Eight magnets must be carried round a motor shaft, with iron behind them to close their flux; 12,000 pieces are needed a year. The piece is 25 mm long and sits on a 14.975 mm seat, with retaining compound between. A 4 mm wide key, 22 mm long, stands out to 9 mm from the axis. The magnets are 24.8 mm long and 8.6 mm wide, flat underneath and 3.15 mm thick in the middle, with their curved backs at a radius of 15.65 mm. A thin sleeve of 31.6 mm bore goes over them. The piece passes on 2.37 N m at up to 6,000 rpm.

The same section runs the whole length, and it is magnetic iron with a keyway: a shape for pressing powder and sintering. Only the bore needs grinding afterwards, to 15 mm H7.

The section is an octagon with eight flat pockets, 12.5 mm from the axis. There a 3.15 mm magnet comes out at its 15.65 mm radius. The pockets are 8.75 mm wide, 0.15 mm more than the magnets. The ribs left between them set the pitch without a jig and take the torque if the adhesive creeps. They stay clear of the sleeve.

The keyway is 4.05 mm wide and reaches 9.2 mm, which leaves 0.2 mm over the key. It lies under the middle of a magnet, with 3.3 mm of iron above it. Both ends of the bore are bevelled to start on the shaft.

The model, in build123d:

```python
"""Rotor core. Carries the flux under eight magnets; the ribs between them set their pitch and take the torque."""

import math
from build123d import *

SHEETS = 100
SHEET_T = 0.5
STACK_L = SHEETS * SHEET_T
POLES = 8
CORE_L = STACK_L / 2
CORE_BORE, CORE_D, CORE_FLAT = 15, 28, 12.5
CORE_KEYWAY = (4.05, 9.2)
MAGNET_W = 8.6


def outline(points, plane=Plane.XZ):
    """A closed outline; on the usual plane it is a half section (radius, z) to revolve about Z."""
    with BuildSketch(plane) as sketch:
        Polygon(*points, align=None)
    return sketch.sketch


CORE_MOUTH = [(0, 0), (CORE_BORE / 2 + 0.4, 0), (CORE_BORE / 2 + 0.1, 0.3)]


def core_section():
    with BuildSketch() as section:
        RegularPolygon(CORE_D / 2, POLES, major_radius=False)
        with PolarLocations(CORE_FLAT + 2, POLES):
            Rectangle(4, MAGNET_W + 0.15, mode=Mode.SUBTRACT)
        fillet([v for v in section.vertices() if math.hypot(v.X, v.Y) > CORE_D / 2], 0.3)
    return section.sketch


def core_keyway():
    with BuildSketch() as keyway:
        RectangleRounded(CORE_KEYWAY[1], CORE_KEYWAY[0], 0.25, align=(Align.MAX, Align.CENTER))
    return keyway.sketch


with BuildPart() as core:
    extrude(core_section(), CORE_L)
    mouth = [*CORE_MOUTH, (CORE_BORE / 2, CORE_MOUTH[-1][1])]
    revolve(outline([*mouth, *[(r, CORE_L - z) for r, z in mouth[::-1]]]), Axis.Z, mode=Mode.SUBTRACT)
    extrude(core_keyway(), CORE_L, mode=Mode.SUBTRACT)

result = core.part
```
